Two parallel girders form the bridge of an outdoor gantry. Each is welded from a middle length and two end lengths; design the end length. The middle one will copy its section.

Distances along the bridge run from midspan:
- joint to the middle length at 3,000 mm
- leg axis at 6,000 mm, bridge end at 6,220 mm.

Across the bridge, from its centre line:
- inner face at 250 mm, where the leg's saddle is welded on
- outer face at 400 mm, for the deck's arms.

The underside lies 4,230 mm above ground and the top, which carries the trolley's track, at 4,680 mm. Each girder bears 12 kN of spread dead load and 3.5 kN moving anywhere between the legs. On one of the two girders, cables must pass through the inner face at the leg axis, at mid-height, in a 50 mm grommet hole.

The neighbours' faces set an outline of 150 x 450 mm. A closed tube fills it and gives flat faces for the track, the saddle and the deck arms, and it resists twisting far better than an open beam. It is sawn from S355 rectangular tube to 3,220 mm, square at both ends for the butt weld and the end plate. Stock tube with a 6 mm wall has outer corners of about 12 mm radius, not the 40 mm drawn, so this tube is made to order, folded from 6 mm plate and seam-welded.

The free choice is the wall. With 6 mm the section modulus is about 680 cm³. At the joint the dead load gives 13.5 kN m and the moving load 7.9 kN m, so the stress is 21.4 kN m / 680 cm³ = 31 MPa. That is low enough for a plain butt weld, and the tube weighs only 52 kg/m.

One 50 mm hole is drilled in the inner wall, 3,000 mm from the joint and on the neutral axis, where bending stress is lowest. All four end lengths are alike, so the holes in the other girder stay unused.

CAD program (build123d, mm):

```python
"""Girder end: z runs from the joint (z = 0) to the bridge's end, about the tube's own axis; +x faces the bridge's centre line."""

import math
from build123d import *

def box(w, h, wall, r=None):
    return {"type": "box", "w": w, "h": h, "wall": wall, "r": r or 2 * wall}


def tan(degrees):
    return math.tan(math.radians(degrees))


GAUGE = 12000
GROMMET_HOLE = 50
BRIDGE_L = 12440
GIRDER = box(150, 450, 6, 40)
GIRDER_MIDDLE_L = 6000  # three lengths butt-welded, as the saw takes 6 m
GIRDER_END_L = (BRIDGE_L - GIRDER_MIDDLE_L) / 2
X, Y, Z = Vector(1, 0, 0), Vector(0, 1, 0), Vector(0, 0, 1)
HIGH = (Align.CENTER, Align.CENTER, Align.MAX)


def on(origin, z=Z, x=None):
    """A place whose own z and x point as given."""
    return Location(Plane(origin, x_dir=x or (Y if abs(Vector(z).X) > 0.9 else X), z_dir=z))


def sawn(section, length, start=0, end=0):
    """A length of stock along z, its ends mitred about y."""
    over = section.get("w", 0) * (start != 0 or end != 0)
    with BuildPart() as bar:
        with BuildSketch(Plane.XY.offset(-over)):
            draw_section(section)
        extrude(amount=length + 2 * over)
        if over:
            split(bisect_by=Plane((0, 0, 0), z_dir=(-tan(start), 0, 1)), keep=Keep.TOP)
            split(bisect_by=Plane((0, 0, length), z_dir=(-tan(end), 0, 1)), keep=Keep.BOTTOM)
    return bar.part


def draw_section(section):
    kind, w, h, wall = section["type"], section.get("w"), section.get("h"), section.get("wall")
    if kind == "tube":
        Circle(section["d"] / 2)
        Circle(section["d"] / 2 - wall, mode=Mode.SUBTRACT)
    elif kind == "box":
        RectangleRounded(w, h, section["r"])
        RectangleRounded(w - 2 * wall, h - 2 * wall, section["r"] - wall, mode=Mode.SUBTRACT)
    elif kind == "channel":
        Rectangle(w, h, align=(Align.CENTER, Align.MIN))
        with Locations((0, wall)):
            Rectangle(w - 2 * wall, h, align=(Align.CENTER, Align.MIN), mode=Mode.SUBTRACT)
    elif kind == "angle":
        Polygon((0, 0), (w, 0), (w, wall), (wall, wall), (wall, h), (0, h), align=None)
    else:
        Rectangle(w, h)


def holes(d, depth, places):
    """Holes in the part at hand, from each place down its own z."""
    with Locations(*places):
        Cylinder(d / 2, depth, align=HIGH, mode=Mode.SUBTRACT)


with BuildPart() as girder:
    add(sawn(GIRDER, GIRDER_END_L))
    holes(GROMMET_HOLE, GIRDER["wall"], [on((GIRDER["w"] / 2, 0, (GAUGE - GIRDER_MIDDLE_L) / 2), X)])

result = girder.part
```
